With this part the user presses fruit down a juicer's hopper onto a turning auger, leaning on it with up to 50 N; it must never reach the auger, even when no fruit is left. Below the hopper's rim, the datum, the mouth narrows from 78.8 mm across to 43.7 mm at 26 mm depth, a corner rounded to 35 mm radius, then a throat tapers to 43.1 mm at 51.5 mm; the auger's crest is at 57.5 mm. A separate lid closes the part's top: its socket is 81.0 mm in bore, and a 79.8 mm catch lies 2.2 mm below its seat. Fruit acid and 60 °C washing are normal, and 100,000 are needed yearly.

The hopper's shape sets this one. The foot is 42.6 mm across, about 0.25 mm a side clear of the throat at its lowest point, so little fruit squeezes past. From about 14 mm above the foot the body flares, and the flare seats in the hopper's own before the foot gets to the auger. It stops with the foot 51.5 mm below the rim, 6 mm short of the crest.

PP suits food and hot water. A solid plug this thick would sink and cool slowly, so the part is a 1.8 mm shell, open at the top for a plain core. Stress doesn't decide the wall: 50 N over the shell's 230 mm² is 0.2 MPa.

The rim is 80.8 mm across and 2 mm thick. It fits the lid's socket, and the catch holds 0.5 mm under it. The total height is 61 mm.

The model, in FreeCAD:

```python
"""Pusher. Z runs up from the underside of its foot, which at its lowest is 51.5 mm below the hopper's rim."""

import math

import FreeCAD as App
import Part
from FreeCAD import Vector

PUSHER_H = 61
PUSHER_WALL = 1.8
PUSHER_RIM = 40.4
PUSHER_FLARE = [(21.3, 0, 1.5), (21.5, 22, 35), (39, 59)]


def outline(*corners):
    """A face within corners (u, v) or (u, v, radius)."""
    points = [Vector(c[0], 0, c[1]) for c in corners]
    edges = []
    ends = []
    arcs = []
    for i, c in enumerate(corners):
        p = points[i]
        if len(c) > 2:
            radius = c[2]
            back = (points[i - 1] - p).normalize()
            ahead = (points[(i + 1) % len(points)] - p).normalize()
            half = back.getAngle(ahead) / 2
            reach = radius / math.tan(half)
            start, end = p + back * reach, p + ahead * reach
            middle = p + (back + ahead).normalize() * (radius / math.sin(half) - radius)
            ends.append((start, end))
            arcs.append(Part.Arc(start, middle, end).toShape())
        else:
            ends.append((p, p))
            arcs.append(None)
    for i, arc in enumerate(arcs):
        edges.append(Part.makeLine(ends[i - 1][1], ends[i][0]))
        if arc:
            edges.append(arc)
    return Part.Face(Part.Wire(edges))


def turned(*corners):
    """A body of revolution: corners (r, z) about Z."""
    return outline(*corners).revolve(Vector(0, 0, 0), Vector(0, 0, 1), 360)


w, rim = PUSHER_WALL, PUSHER_FLARE[2][1]
foot, knee, mouth = PUSHER_FLARE
pusher = turned(
    (0, 0),
    *PUSHER_FLARE,
    (PUSHER_RIM, rim),
    (PUSHER_RIM, PUSHER_H, 0.6),
    (mouth[0] - w + 0.7, PUSHER_H),
    (knee[0] - w, knee[1] + 0.4, knee[2] + w),
    (foot[0] - w, w, 1),
    (0, w),
)

result = pusher
Part.show(result)
```
